- Job: carries a free-turning roller between the two arms of a hand lever, and keeps the arms at their distance.
- Datum: middle of the axis.
- Arms: inner faces at ±54.6 mm, each 5 mm thick. An M4 x 10 countersunk screw comes through each from outside and reaches 5.5 mm past the inner face.
- Bearings: two ball bearings, 7 x 11 x 3 mm, between 50.6 and 53.6 mm on each side. Their outer rings are fixed in the roller; their inner rings are 8.2 mm across. Tightening the arms must not load the balls sideways.
- The roller's bore between the bearings is 9 mm.
- Load: 75 N across the roller.
- The roller must come out for service.
- Indoors, near damp leather. Yearly need: 3,000.

If the screws clamped the arms against the bearings, the balls would carry the squeeze. So the axle itself is the spacer: 109.2 mm long, with its end faces against the arms.

Its middle is 8 mm thick, 0.5 mm clear of the roller's bore all round. Each end steps down to a journal of 6.98 mm, on which the inner ring slides. The journals are 4.1 mm long, which puts the shoulders at ±50.5 mm, 0.1 mm short of each ring. The roller thus has 0.2 mm of end float, and the shoulders meet only the inner rings.

Each end is drilled 10.5 mm deep and threaded M4 for 8 mm, more than the screw's reach. That leaves about 1.5 mm of wall in the journal. With both screws out, axle and roller come away together.

It is mostly turning and tapping, so I choose 303 stainless bar, which cuts more freely than 304. Each end's journal and thread are made in one chucking.

The model, in OpenSCAD:

```openscad
// Axle.

$fn = 96;

PITCH = [[3, 0.5], [4, 0.7], [5, 0.8], [8, 1.25]];
function tap_drill(d) = d - lookup(d, PITCH);
WASHER_T = 1;
UPRIGHT_T = 6;
UPRIGHT_X = 50.5;
UPRIGHT_OUT = UPRIGHT_X + UPRIGHT_T / 2;
PIVOT_PLAY = 0.1;  // on each side of an arm, so that the lever swings freely
ARM_IN = UPRIGHT_OUT + WASHER_T + PIVOT_PLAY;
ROLLER_GAP = 1;
CHAMFER = 0.2;
BEARING_BORE = 7;
BEARING_W = 3;
JOURNAL_D = BEARING_BORE - 0.02;
AXLE_D = 8;
AXLE_L = 2 * ARM_IN;
END_FLOAT = 0.2;  // the float lies between shoulders and inner rings, so no screw or press loads the balls
JOURNAL_L = ROLLER_GAP + BEARING_W + END_FLOAT / 2;
AXLE_THREAD = 4;
AXLE_TAP_DEPTH = 8;
AXLE_DRILL_DEPTH = 10.5;
EPS = 0.01;

module end_hole(d, depth) {
    translate([0, 0, AXLE_L / 2 - depth])
        cylinder(h = depth + EPS, d = d);
}

module axle() {
    difference() {
        union() {
            hull() {
                cylinder(h = AXLE_L - 2 * CHAMFER, d = JOURNAL_D, center = true);
                cylinder(h = AXLE_L, d = JOURNAL_D - 2 * CHAMFER, center = true);
            }
            cylinder(h = AXLE_L - 2 * JOURNAL_L, d = AXLE_D, center = true);
        }
        for (end = [0, 1])
            mirror([0, 0, end]) {
                end_hole(tap_drill(AXLE_THREAD), AXLE_DRILL_DEPTH);
                end_hole(AXLE_THREAD, AXLE_TAP_DEPTH);
            }
    }
}

axle();
```
